This link joins a robot's wrist pitch (J5) to its tool roll (J6), whose axis runs at right angles to J5 and 76 mm from it. From the plane through J6 square to J5, the forearm's face lies 15 mm to one side and the J5 reducer's output face 5 mm to the other; the reducer is 68 mm across and offers six M3 threads on a 30 mm circle, a slip hole for a 3 mm dowel on the same circle and a 20 mm pilot. The joint's O-ring, 2 mm thick, lies in a groove 66 mm across at its floor, about 2 mm from the forearm's face, and seals against the link as it turns. The J6 motor unit, 54 mm across and 52 mm deep, mounts 35 mm from J5 towards the tool with six M3 screws on a 61 mm circle; midway between two of them it has a slip hole for a 3 mm dowel. Either joint can give 37 N m at its peak. A 4 mm thick push-in cap with a 1 mm O-ring, for a 42 mm bore, closes the access to the J5 screws; 40 links a year, wires inside.

Two barrels at right angles with a passage between them make a hollow that suits a cored sand casting in A356, machined at its seats. The general wall is 3.8 mm.

The link screws straight onto the J5 reducer through a web 4 mm thick. A recess of 69.5 mm clears the reducer by 0.75 mm all round, and the link stops 0.5 mm short of the forearm. The same bore squeezes the joint's O-ring by 0.25 mm, so it is turned smooth and stays unpainted. Where the passage runs past the recess and the web, the core keeps 38.5 mm from the J5 axis, so the wall beside the recess is 3.75 mm, and a core that shifts by 1 mm still leaves 2.75 mm. At 36.5 mm the wall would be only 1.75 mm, and the same shift would leave 0.75 mm. The dowel is pressed into the web and slips into the reducer, so the reducer's bearing feels no press force.

The screws are reached through a 38 mm opening opposite. Their heads end at a radius of 17.75 mm, inside the opening's 19. Outside it, the 42 mm bore leaves a ledge for the cap. The bore widens at 20° towards the skin, so the O-ring is squeezed gradually and not cut.

The J6 barrel is 75 mm across, with a thick rim bored to 54 mm for the motor unit and its M3 threads.

The model, in CadQuery:

```python
"""Wrist link."""

import math
import cadquery as cq

WRIST_OFFSET = 76
LEAD = 0.5
PIN_PRESS = 0.02
DOWEL_SEAT = 5
PITCH = {2: 0.4, 2.5: 0.45, 3: 0.5, 4: 0.7, 5: 0.8, 6: 1, 8: 1.25, 12: 1.75}
CLEARANCE = {2.5: 2.9, 3: 3.4, 4: 4.5, 5: 5.5, 6: 6.6, 8: 9}


class Small:  # J5 and J6
    d, gear, circle, bolt = 75, 68, 61, 3
    out_circle, out_bolt, stator = 30, 3, 50


BOLTS = 6
BAND_GAP = 0.5
SKIRT_ROOM = 1.5
HOUSING_WALL = 2
OUTPUT_FACE = 20
WEB = 4
PILOT = 20
KEY_ANGLE = 30
LINK_WALL = 3.8
RIM_DEPTH = 14
RIM_THREAD = 9.5
J5_FACE = -15
J6_FACE = -35
J5_SHOULDER = J5_FACE + BAND_GAP
MOTOR_CLOCKING = 240
WRIST_BACK, WRIST_ROUND, WRIST_CAP_D, WRIST_CAP_Y, WRIST_CAP_T = 35, 13, 42, 26.5, 4
CAP_LEDGE = 2
CAP_BORE_LEAD = 1.3
CAP_LEAD_ANGLE = 20
CAP_LEAD_ROUND = 1
WRIST_ROWS = [
    (0, 0, 90, 37.5, J5_SHOULDER, -37.5, J5_SHOULDER, 75, 2, 2), (0, 0, 90, 37.5, -13, -37.5, 4, 75, 2, 2), (0, 0, 90, 37.5, -12, -37, 27, 75, 2, 3.2),
    (0, 0, 90, 39, -11.5, 0, 27, 73, 2.4, 3.8), (0, 0, 90, 44, -11, 32, 28, 66, 2.6, 3.4), (0, 0, 90, 56, -11, 54, 33, 62, 2.4, 2.6),
    (0, 0, 90, WRIST_OFFSET, -11, WRIST_OFFSET, 36.8, 56, 2.2, 2)]
SECTIONS = 16  # steps of the loft between two joints of the skin

SEAT = cq.Plane((0, J5_FACE, 0), (1, 0, 0), (0, 1, 0))
MOUTH = cq.Plane((WRIST_OFFSET, 0, J6_FACE), (1, 0, 0), (0, 0, -1))
CAP = cq.Plane((0, WRIST_CAP_Y, 0), (1, 0, 0), (0, 1, 0))


def toward(angle, length=1):
    """The point at that angle and distance from the origin."""
    return length * math.cos(math.radians(angle)), length * math.sin(math.radians(angle))


def ring_of(circle, count, first=0):
    return [toward(first + 360 * k / count, circle / 2) for k in range(count)]


def placed(body, plane):
    return cq.Workplane(obj=body.val().moved(plane.location))


def turned(*profile):
    """The solid revolved about z, from the corners (diameter, z) of its half section."""
    return cq.Workplane("XZ").polyline([(d / 2, z) for d, z in profile]).close().revolve(360, (0, 0, 0), (0, 1, 0))


def drill(plane, places, d, depth, z=0):
    """Holes that go down from each place."""
    return cq.Workplane(plane).workplane(offset=z).pushPoints(places).circle(d / 2).extrude(-depth)


def cage(rows, wall):
    """For each row the twelve control points of its section, drawn in by the wall."""
    ways = [cq.Vector(toward(row[2])[1], 0, toward(row[2])[0]) for row in rows]
    across = [cq.Vector(0, 1, 0).cross(way) for way in ways]
    rails = [[cq.Vector(row[0], row[k + 1], row[1]) + way * row[k] for row, way in zip(rows, ways)] for k in (3, 5)]
    rings = []
    for i, row in enumerate(rows):
        span, points = (rails[1][i] - rails[0][i]).normalized(), []
        for rail, inward in zip(rails, (span, span * -1)):
            normals = [across[i].cross(rail[k + 1] - rail[k]).normalized() for k in (i - 1, i)] if 0 < i < len(rows) - 1 else [inward, inward]
            before, after = (n * math.copysign(1, n.dot(inward)) for n in normals)
            points.append(rail[i] + (before + after) * (wall / (1 + before.dot(after))))
        middle, half, side = (points[0] + points[1]) * 0.5, (points[0] - points[1]) * 0.5, across[i] * (row[7] / 2 - wall)
        a, b = ((2 ** (3 - 1 / full) - 4) / 3 for full in row[8:])
        rings.append([middle + half * u + side * v for u, v in (
            (1, 0), (1, a), (a, 1), (0, 1), (-b, 1), (-1, b), (-1, 0), (-1, -b), (-b, -1), (0, -1), (a, -1), (1, -a))])
    return rings


def quarters(ring, count):
    """The first Bezier quarters of the section on a ring of control points."""
    return [cq.Edge.makeBezier([ring[(3 * q + k) % 12] for k in range(4)]) for q in range(count)]


def half_ring(ring):
    """Half of a section, closed along the link's plane of symmetry."""
    return cq.Wire.assembleEdges([*quarters(ring, 2), cq.Edge.makeLine(ring[6], ring[0])])


def flowing(rows, wall=0):
    """A smooth link along its rows, rounded off at each of them; with a wall, the room inside it."""
    rings = cage(rows, wall)
    between = [rings[0], *([(p + q) * 0.5 for p, q in zip(a, b)] for a, b in zip(rings[1:-2], rings[2:-1])), rings[-1]]
    faces = [cq.Face.makeFromWires(cq.Wire.assembleEdges(quarters(ring, 4))) for ring in (rings[0], rings[-1])]
    for bay in zip(between, rings[1:-1], between[1:]):
        wires = []
        for step in range(SECTIONS + 1):
            t = step / SECTIONS
            wires.append(half_ring([p * (1 - t) ** 2 + q * (2 * t * (1 - t)) + r * t ** 2 for p, q, r in zip(*bay)]))
        # Only the skin is kept, without the ends and the face on the plane of symmetry.
        skin = [face for face in cq.Solid.makeLoft(wires).Faces() if face.geomType() != "PLANE" and abs(face.Center().z) > 1]
        faces += skin + [face.mirror("XY") for face in skin]
    return cq.Workplane(obj=cq.Solid.makeSolid(cq.Shell.makeShell(faces)))


def bore_of(size):
    return size.stator + 2 * HOUSING_WALL


def skirt_of(size):
    return size.gear + SKIRT_ROOM


def ring_key(size, clocking=0):
    """The dowel that clocks a reducer and its motor in a link's mouth."""
    return toward(KEY_ANGLE + clocking, size.circle / 2)


def output_key(size):
    """The dowel that takes the J5 reducer's torque into the link's web. It is pressed into the web and slips into the reducer, whose bearing takes no press."""
    return toward(KEY_ANGLE, size.out_circle / 2)


def barrel(d, back, corner):
    """A joint's barrel: square at its mouth, rounded at its back."""
    return cq.Workplane(MOUTH).circle(d / 2).extrude(-back).faces(">Z").edges().fillet(corner)


def rim_of(size):
    """The thick rim behind a link's mouth, which takes the reducer's screws."""
    return turned((0, 1), (size.d + 7, 1), (size.d + 7, -RIM_DEPTH), (size.d - 1, -RIM_DEPTH - 5), (size.d - 6, -RIM_DEPTH - 5), (size.d - 11, -RIM_DEPTH - 2),
                  (bore_of(size), 1 - RIM_DEPTH), (0, 1 - RIM_DEPTH))


def machine_mouth(body, size):
    bore, screws, key = bore_of(size), ring_of(size.circle, BOLTS), [ring_key(size, MOTOR_CLOCKING)]
    return (
        body.cut(placed(turned((0, 1), (bore + 2 * LEAD + 2, 1), (bore, -LEAD), (bore, -RIM_DEPTH), (0, -RIM_DEPTH)), MOUTH))
        # Blind threads, with the core hole two pitches deeper.
        .cut(drill(MOUTH, screws, size.bolt, RIM_THREAD))
        .cut(drill(MOUTH, screws, size.bolt - PITCH[size.bolt], RIM_THREAD + 2 * PITCH[size.bolt]))
        # Blind hole for a pressed dowel, reamed short of the drilled floor.
        .cut(drill(MOUTH, key, size.bolt - PIN_PRESS, DOWEL_SEAT + 0.5))
        .cut(drill(MOUTH, key, size.bolt - 0.2, DOWEL_SEAT + 1.5))
    )


def wrist_body(wall=0):
    head = barrel(Small.d - 2 * wall, WRIST_BACK - J6_FACE - wall, WRIST_ROUND - wall)
    return flowing(WRIST_ROWS, wall).union(head)


def wrist_room():
    """The wrist's room, less its rim, the web that bears on the J5 reducer with the wall round its recess, and the boss under the cap."""
    depth = WRIST_CAP_T + CAP_LEDGE
    boss = turned((0, 4), (WRIST_CAP_D + 22, 4), (WRIST_CAP_D + 3, -depth), (0, -depth))
    recess = cq.Workplane(SEAT).workplane(offset=-1).circle(Small.d / 2 + 1).extrude(OUTPUT_FACE + WEB + 1)
    return wrist_body(LINK_WALL).cut(placed(rim_of(Small), MOUTH)).cut(recess).cut(placed(boss, CAP))


def lead_flare(length):
    """What a lead-in of that length for the cap's O-ring adds to a diameter."""
    return 2 * length * math.tan(math.radians(CAP_LEAD_ANGLE))


def wrist_cap_bore():
    """The cap's seat in the link; its lead-in runs out through the skin."""
    return (
        turned((0, -WRIST_CAP_T), (WRIST_CAP_D, -WRIST_CAP_T), (WRIST_CAP_D, -CAP_BORE_LEAD), (WRIST_CAP_D + lead_flare(CAP_BORE_LEAD + 2), 2), (0, 2))
        .edges()
        .filter(lambda e: e.geomType() == "CIRCLE" and abs(e.Center().z + CAP_BORE_LEAD) < 0.1)
        .fillet(CAP_LEAD_ROUND)
    )


skirt, web = skirt_of(Small), OUTPUT_FACE + WEB
# The recess round the J5 reducer, with the pilot through the web.
reducer_seat = turned(
    (0, 0), (skirt + 2 * LEAD + 2 * BAND_GAP, 0), (skirt, BAND_GAP + LEAD), (skirt, OUTPUT_FACE),
    (PILOT + 2 * LEAD, OUTPUT_FACE), (PILOT, OUTPUT_FACE + LEAD), (PILOT, web + 1), (0, web + 1))

part = machine_mouth(wrist_body().cut(wrist_room()), Small)
result = (
    part.cut(placed(reducer_seat, SEAT))
    .cut(drill(SEAT, ring_of(Small.out_circle, BOLTS), CLEARANCE[Small.out_bolt], WEB + 2, web + 1))
    .cut(drill(SEAT, [output_key(Small)], Small.out_bolt - PIN_PRESS, WEB + 2, web + 1))
    .cut(placed(wrist_cap_bore(), CAP))
    .cut(drill(CAP, [(0, 0)], WRIST_CAP_D - 4, WRIST_CAP_Y - J5_FACE - web - 1))
)
```
